The chassis carries a toy robot's two steered rear wheels, its battery and its main board. Datum: floor under the body's centre, X across, Y rearward.

- Steering stems at (±74, 26.4): journals of 10 mm from Z 49.7 to 65, and 8 mm from there to Z 71. Each turns 100° either way to a stop; its lug is 40° wide, 7.2 mm in radius.
- Servos, 20 × 8.6 × 18 mm, upright at X ±56.4, shoulders at Z 67.7.
- Shell screws, 2.9 mm: front (±42.5, Z 55), rear (±26, Z 58, Y 46).
- Main board at Z 85, on screws at X ±19, Y −12 and 9.
- Cell: 18.6 × 69 mm, along X at Z 37.1. A door closes it at Z 33, with M3 screws at Y ±17.
- Belly opening: 92.5 × 50.5 mm. Gear covers sit on the legs at Z 70, held by 2.2 mm screws at (±49.5, 9.3) and (±67.5, 9.3).
- Battery socket: snaps into an 8 × 5 mm hole in the 2 mm deck over the cell, at (29, −14).
- Loads: 70 N at either wheel, X 82, Z 20; 0.45 N m at the stops.
- 20,000 a year.

A pull on one wheel bends its leg where it enters the body, so a joint there would be the weak point. I run both legs through as one hollow beam and mould it with the battery tub.

Its side walls are 2.1 mm thick and 22 mm high. Seventy newtons on a 40 mm lever give 2.8 N m, or about 9 MPa through the screw holes. PC-ABS carries that and takes knocks well.

A ribbed tube at each tip holds the stem in a stepped bore 19 mm long. A tooth beneath it, 120° wide, leaves the 40° lug its 200° of travel.

The beam is open above, so servo and gears drop in. Ribs form the servo's pocket. Four posts lift the main board over the beam, and saddle ribs hold the cell.

It is injection moulded, with one rear slide for the screw holes and rear bosses. The door's bosses are bored for threaded inserts, since M3 machine screws would soon wear out a thread in plastic.

CAD program (FreeCAD, mm):

```python
"""Chassis."""

import math
import FreeCAD as App
import Part
from FreeCAD import Vector

wheel_r = 20
neck_z = 27.7
rear_x, leg_y = 74, 26.4
leg_front, leg_tip_r, leg_sweep, leg_knee_x, leg_rise, leg_draft = 5.2, 13, 56, 63.5, 41, 0.55
leg_back = leg_y + leg_tip_r
floor_z = wheel_r + neck_z
leg_rim_z = 70
leg_wall = 2.1
deck_z = floor_z + 2
cover_screws = [(49.5, 9.3), (67.5, 9.3)]
front_mounts, rear_mounts, rear_mount_y = [(-42.5, 55), (42.5, 55)], [(-26, 58), (26, 58)], 46  # X and Z of the screws that tie each shell to the beam
gear_module = 0.8
stem_teeth = 24
servo_teeth = 20
gear_z = 71.1
servo_x = rear_x - gear_module * (stem_teeth + servo_teeth) / 2
stem_d = 10
stem_top_d = 8
stem_step_z = 65
stem_play = 0.2
stem_draft = 0.6
steering_swing, lug_angle, lug_r, stop_z = 100, 40, 7.2, 52  # each way from straight ahead, to the stop
servo_size = (20, 8.6, 18)
servo_shaft_y = 5
servo_ear = 4.5
servo_z = deck_z + servo_size[2]
belly = (92, 50)
belly_seam_z = 33
cell_d, cell_length, cell_z, door_screw_y = 18.6, 69, 37.1, 17
door_boss_z, door_floor, door_waist, door_clip = 30, 1.8, (2.3, 6.3), (2.3, 6, 0.6)  # each screw is waisted, and a DIN 6799 clip keeps it in the door
battery_socket_at, saddle_x = (29, -14), 12
main_board_z = 85
board_posts = [(x, y) for x in (-19, 19) for y in (-12, 9)]
SMALL, LARGE = (2.2, 1.75, 2.5, 4.6, 4.2, 1.83), (2.9, 2.3, 3.2, 5.6, 5.5, 2.41)
Y = Vector(0, 1, 0)
Z = Vector(0, 0, 1)


def polar(r, degrees):
    return r * math.cos(math.radians(degrees)), r * math.sin(math.radians(degrees))


def slope(degrees):
    return math.tan(math.radians(degrees))


def post(d, start, end, draft=0.7):
    """A boss or a core pin, d across at start, that widens toward end."""
    start = Vector(start)
    way = Vector(end) - start
    if not draft:
        return Part.makeCylinder(d / 2, way.Length, start, way)
    return Part.makeCone(d / 2, d / 2 + way.Length * slope(draft), way.Length, start, way)


def upright(xs, ys, z0, z1, draft=0.7):
    """A rib or a pocket along Z, xs by ys at z0, that widens toward z1."""
    def end(z, grow):
        (a, b), (c, d) = sorted(xs), sorted(ys)
        corners = [(a - grow, c - grow), (b + grow, c - grow), (b + grow, d + grow), (a - grow, d + grow)]
        return Part.makePolygon([Vector(x, y, z) for x, y in corners + corners[:1]])
    return Part.makeLoft([end(z0, 0), end(z1, abs(z1 - z0) * slope(draft))], True, True)


def around(middle, size):
    return middle - size / 2, middle + size / 2


def sector(axis, r, angle, z0, z1):
    """A slice of a cylinder round axis, so many degrees wide about Y."""
    centre = axis + Z * z0
    start, middle, end = [centre + Vector(*polar(r, 90 + turn), 0) for turn in (-angle / 2, 0, angle / 2)]
    outline = Part.Wire([
        Part.LineSegment(centre, start).toShape(),
        Part.Arc(start, middle, end).toShape(),
        Part.LineSegment(end, centre).toShape(),
    ])
    return Part.Face(outline).extrude(Z * (z1 - z0))


def rounded(corners, grow, z):
    """A closed convex outline in X and Y through corners (X, Y, radius), with those corners rounded, grown all round."""
    points, n, edges, arcs = [Vector(x, y, z) for x, y, _ in corners], len(corners), [], []
    for i, (here, (_, _, r)) in enumerate(zip(points, corners)):
        a, b = (points[i - 1] - here).normalize(), (points[(i + 1) % n] - here).normalize()
        half, inward = a.getAngle(b) / 2, (a + b).normalize()
        centre, size = here + inward * (r / math.sin(half)), r + grow
        ways = [(a * math.cos(half) - inward).normalize(), inward * -1, (b * math.cos(half) - inward).normalize()]
        arcs.append([centre + w * size for w in ways])
    for arc, following in zip(arcs, arcs[1:] + arcs[:1]):
        edges.append(Part.Arc(*arc).toShape())
        edges.append(Part.LineSegment(arc[2], following[0]).toShape())
    return Part.Wire(edges)


def both_sides(corners):
    return corners + [(-x, *rest) for x, *rest in corners[::-1] if x]


def pilot(size, mouth, way, depth):
    """A cored hole for a screw to cut its thread in."""
    return post(size[1], Vector(mouth) - way * 0.01, Vector(mouth) + way * min(depth, 11 * size[1]), -0.6)


def leg_plan(grow, z0, z1, draft):
    """The legs seen from above, grown by grow at z0; it widens toward z1."""
    tip = rear_x + leg_tip_r / slope(leg_sweep / 2)
    corners = both_sides([(tip - (leg_back - leg_front) / slope(leg_sweep), leg_front, 5), (tip, leg_back, leg_tip_r)])
    return Part.makeLoft([rounded(corners, grow, z0), rounded(corners, grow + abs(z1 - z0) * slope(draft), z1)], True, True)


def above_legs(lift=0):
    """All that lies above the legs' underside, which rises toward each tip."""
    knee = leg_knee_x - lift * slope(leg_rise / 2)
    corners = both_sides([(knee, floor_z + lift), (120, floor_z + lift + (120 - knee) * slope(leg_rise)), (120, 130)])
    outline = Part.makePolygon([Vector(x, -90, z) for x, z in corners + corners[:1]])
    return Part.Face(outline).extrude(Y * 180)


mount_seat_y = leg_front + 1.9


def mount_holes():
    """The front screws go in through the beam's rear wall; the rear ones bite in its bosses."""
    holes = [pilot(LARGE, (x, rear_mount_y, z), Y * -1, rear_mount_y - leg_back + 3) for x, z in rear_mounts]
    for x, z in front_mounts:
        holes += [post(LARGE[2], (x, leg_front - 0.5, z), (x, mount_seat_y + 1, z)), post(LARGE[4] + 0.7, (x, mount_seat_y, z), (x, leg_back + 1, z), 0.6)]
    return holes


def on_legs(shapes):
    """Shapes of the right leg, and their twins in the left one."""
    return [twin_shape for shape in shapes for twin_shape in (shape, shape.mirror(Vector(0, 0, 0), Vector(1, 0, 0)))]


def make_legs():
    """The beam, open above. At each tip a ribbed tube carries the stem in a stepped bore 19 long, and a tooth under it stops the stem's lug."""
    axis, top, ear_z, (long, wide, _) = Vector(rear_x, leg_y, 0), gear_z - 0.1, servo_z - servo_ear, servo_size
    ends, walls = (leg_y + servo_shaft_y - long, leg_y + servo_shaft_y), (leg_front + 1, leg_back - 1)
    tube_outside = post(stem_top_d + 4.8, axis + Z * top, axis + Z * deck_z, 3)
    lug_wall = post(2 * lug_r + 4, axis + Z * (stop_z + 2), axis + Z * floor_z, 3)
    pocket = [upright(around(servo_x + s * (wide / 2 + 0.75), 1.2), walls, ear_z, floor_z, 0.5) for s in (-1, 1)]
    pocket += [upright(around(servo_x, wide + 1), around(y + s * 0.75, 1.2), ear_z, floor_z, 0.5) for s, y in zip((-1, 1), ends)]
    webs = [upright(around(rear_x, 1.3), walls, leg_rim_z - 1, floor_z, 0.5), upright((servo_x + wide / 2 + 0.8, rear_x), around(leg_y, 1.3), ear_z, floor_z, 0.5)]
    bosses = [post(SMALL[3], (x, y, leg_rim_z + 1), (x, y, floor_z), 0.5) for x, y in cover_screws]

    room = leg_plan(-leg_wall, deck_z - 1, leg_rim_z + 2, leg_draft).common(above_legs(deck_z - floor_z))
    legs = leg_plan(0, floor_z, leg_rim_z, -leg_draft).common(above_legs())
    legs = legs.fuse(on_legs([post(2 * lug_r + 0.6, axis + Z * stop_z, axis + Z * (leg_rim_z - 2))]))
    legs = legs.cut(room)

    # what stands in the room is rooted halfway down the floor
    rooted = above_legs((deck_z - floor_z) / 2)
    legs = legs.fuse(on_legs([shape.common(rooted) for shape in (tube_outside, lug_wall, *pocket, *webs, *bosses)])).removeSplitter()

    legs = legs.cut(on_legs([post(2 * lug_r + 0.8, axis + Z * stop_z, axis + Z * floor_z, 1)]))
    legs = legs.fuse(on_legs([sector(axis, lug_r + 0.2, 360 - 2 * steering_swing - lug_angle, deck_z + 0.05, stop_z + 1)]))
    bores = [post(stem_d + stem_play, axis + Z * deck_z, axis + Z * stem_step_z, -stem_draft), post(stem_top_d + stem_play, axis + Z * gear_z, axis + Z * floor_z, stem_draft)]
    lead_ins = [post(stem_d, axis + Z * (deck_z + 1.4), axis + Z * deck_z, 35), post(stem_top_d, axis + Z * (stem_step_z + 0.4), axis + Z * (stem_step_z - 0.1), 40)]
    legs = legs.cut(on_legs(bores + lead_ins + [pilot(SMALL, (x, y, leg_rim_z + 1), Z * -1, 15 if x > leg_knee_x else 19) for x, y in cover_screws]))
    legs = legs.fuse([post(LARGE[3], (x, rear_mount_y, z), (x, leg_back - 1, z)) for x, z in rear_mounts])
    return legs.cut(mount_holes()).removeSplitter()


def belly_outline(grow, z):
    """The belly's slot, grown all round."""
    x, r = (belly[0] - belly[1]) / 2, belly[1] / 2 + grow
    return Part.Wire([
        Part.LineSegment(Vector(-x, -r, z), Vector(x, -r, z)).toShape(),
        Part.Arc(Vector(x, -r, z), Vector(x + r, 0, z), Vector(x, r, z)).toShape(),
        Part.LineSegment(Vector(x, r, z), Vector(-x, r, z)).toShape(),
        Part.Arc(Vector(-x, r, z), Vector(-x - r, 0, z), Vector(-x, -r, z)).toShape(),
    ])


belly_taper = (floor_z - belly_seam_z) * slope(1)
insert_z = door_boss_z - door_floor + door_waist[1]

chassis = Part.makeLoft([
    belly_outline(-belly_taper, belly_seam_z),
    belly_outline(0, floor_z),
    belly_outline(-(deck_z - floor_z) * slope(1), deck_z),
], True, True)
chassis = chassis.cut(Part.makeLoft([
    belly_outline(-belly_taper - 1.7, belly_seam_z),
    belly_outline(-2 * belly_taper - 1.7, floor_z),
], True, True))
chassis = chassis.fuse(make_legs()).removeSplitter()

added, holes = [], []
for s in (-1, 1):  # the cell's bay and the door's bosses
    added.append(upright(around(s * (cell_length / 2 + 1.1), 1.3), around(0, 12), cell_z + 3, deck_z - 1))
    added += [upright(around(s * saddle_x, 1.3), (t * (cell_d / 2 + 0.3), t * 23.6), cell_z, deck_z - 1) for t in (-1, 1)]
    at = Vector(0, s * door_screw_y, 0)
    added.append(post(door_clip[1] + 3.2, at + Z * door_boss_z, at + Z * (deck_z - 1)))
    holes += [post(door_clip[1] + 0.6, at + Z * insert_z, at + Z * door_boss_z), post(4, at + Z * door_boss_z, at + Z * (insert_z + 4.5), 0), post(3.7, at + Z * insert_z, at + Z * floor_z, -0.6)]
for x, y in board_posts:
    added.append(post(5.6, (x, y, main_board_z), (x, y, deck_z - 1)))
    holes += [pilot(SMALL, (x, y, main_board_z), Z * -1, 7), post(3, (x, y, main_board_z - 8.2), (x, y, floor_z - 0.5))]
holes.append(Part.makeBox(8, 5, 6, Vector(battery_socket_at[0] - 4, battery_socket_at[1] - 2.5, deck_z - 3)))

result = chassis.fuse(added).cut(holes).removeSplitter()
Part.show(result)
```
